Please design the strip that closes the top of a welded vacuum body. Take the centre of its outer face as datum. The side walls' top edges stand 10.5 mm either side and the end walls 85.5 mm either way. All are 2 mm sheet, TIG welded to your part from outside, and the seams must melt right through.

Two posts, 14 mm in diameter, stand on the outer face 30 mm either side of the datum. Each has a spigot 7.9 mm across and 1.2 mm long to place it, and is welded round. Together they carry a 10 kg magnet assembly as it is fitted. In use the body hangs from them, 4 kg with what is bolted to it.

Inside is vacuum, outside 1 bar, and the body is baked at 400 °C. An anode at 7 kV lies 7.5 mm below the outer face; keep 3 mm clear of it. We make 300 a year.

The posts decide the thickness. Their seats are 8 mm across and 1.5 mm deep, which leaves 0.3 mm under the spigots. In 2 mm sheet only 0.5 mm would remain between a seat and the vacuum. At 4 mm there is 2.5 mm, and the anode is still 3.5 mm away.

A 4 mm edge would not melt evenly with 2 mm walls. The underside is therefore milled back to a lip 2 mm thick and 2 mm wide all round, so each seam joins equal thicknesses. The outer face stays flat for the posts.

The strip is 171 × 21 mm, the full opening. It is 304L, which welds to the walls, takes the bake and does not divert the magnet's field. A cut blank and one milling job suit 300 a year.

CAD program (CadQuery, mm):

```python
"""Roof."""

import cadquery as cq

LENGTH = 175
WALL, ROOF_T, ROOF_W, ROOF_LIP = 2, 4, 21, 2  # the roof is thick for the posts' seats, and is thinned to a lip at its seams
INSIDE_L = LENGTH - 2 * WALL
MOUNT_PITCH = 60
PILOT_D = 8
PILOT_DEPTH = 1.5

roof = (
    cq.Workplane("XY")
    .rect(INSIDE_L, ROOF_W)
    .extrude(-WALL)
    .union(
        cq.Workplane("XY")
        .rect(INSIDE_L - 2 * ROOF_LIP, ROOF_W - 2 * ROOF_LIP)
        .extrude(-ROOF_T)
    )
    .faces(">Z")
    .workplane(origin=(0, 0, 0))
    .rarray(MOUNT_PITCH, 1, 2, 1)
    .hole(PILOT_D, PILOT_DEPTH)
)

result = roof
```
